Seventy-two of these a year make the ground side of a seabed crawler's two tracks, each lying across a pair of toothed belts. Measured from the track's middle, each belt runs from 60 to 160 mm and has M6 nuts at 72.5, 97.5, 122.5 and 147.5. Round the end wheels the belts' backs bend to a radius of 193 mm, and the pieces follow each other every 120 mm. On the inner face, a 38 mm nylon horn with an M6 thread sits at the middle. The piece must bite into mud of 2 kPa without adding much weight. Ashore, a stone under its middle may press with 1,000 N, while the wheels bear 82 mm to each side. Crews swap it for other sizes to suit the mud.

With so many of them, weight decides. Teak lasts in sea water and is lighter than it, so the tracks gain no weight on the mud. It also needs only a saw, a planer and a drilling jig.

Each slat is 320 mm long and covers both belts. It is 40 mm wide: on a 193 mm radius its edges then stand only 1 mm off the curved belt, and the bolts do not strain the nuts. A height of 33 mm gives it bite.

The stone's 1,000 N over a 164 mm span makes 41 N m. Less a bolt hole, the section gives 6,060 mm³, so 7 MPa, far below what teak bears. Five 6.6 mm holes go straight through: at 72.5 and 122.5 on each side for the belts, and one in the middle for the horn. The long edges are eased to 2 mm so that they do not splinter, and the slat is painted.

The part in build123d (millimetres):

```python
"""Slat."""

import math
from collections import namedtuple
from build123d import *

UP = (Align.CENTER, Align.CENTER, Align.MIN)
Z = Vector(0, 0, 1)
CLEAR = {3: 3.4, 4: 4.5, 5: 5.5, 6: 6.6, 8: 9, 10: 11, 12: 13.5, 14: 14.5}
Holes = namedtuple("Holes", "points along d depth pitch blind reamed sunk", defaults=[0])


def plain(points, along, d, depth, reamed=False, sunk=0):
    return Holes(points, along, d, depth, 0, False, reamed, sunk)


BELT_W = 100
BELT_IN = 60  # from the middle of a track to the inner edge of each belt
SLAT_L = 320
SLAT_W = 40
SLAT_H = 33
SLAT_EDGE = 2
BELT_NUTS = (-37.5, -12.5, 12.5, 37.5)  # the ATN pockets, 25 apart; each slat takes the first and the third
SLAT_BOLTS = [side * (BELT_IN + BELT_W / 2 + x) for side in (-1, 1) for x in BELT_NUTS[::2]]
SLAT_HOLES = [plain([(x, 0, SLAT_H) for x in SLAT_BOLTS + [0]], -Z, CLEAR[6], SLAT_H)]


def drill(tables):
    """Cuts holes into the part that is being built. A blind thread is drilled three pitches deeper."""
    for h in tables:
        with Locations(*[Plane(p, z_dir=h.along) for p in h.points]):
            Cylinder(h.d / 2, h.depth, align=UP, mode=Mode.SUBTRACT)
            if h.sunk:
                Cone(h.sunk / 2, 0, h.sunk / 2, align=UP, mode=Mode.SUBTRACT)
            if h.blind:
                core, deep = (h.d - h.pitch) / 2, h.depth + 3 * h.pitch
                Cylinder(core, deep, align=UP, mode=Mode.SUBTRACT)
                with Locations((0, 0, deep)):
                    Cone(core, 0, core / math.tan(math.radians(59)), align=UP, mode=Mode.SUBTRACT)


with BuildPart() as slat:
    with BuildSketch(Plane.YZ):
        RectangleRounded(SLAT_W, SLAT_H, SLAT_EDGE, align=(Align.CENTER, Align.MIN))
    extrude(amount=SLAT_L / 2, both=True)
    drill(SLAT_HOLES)

result = slat.part
```
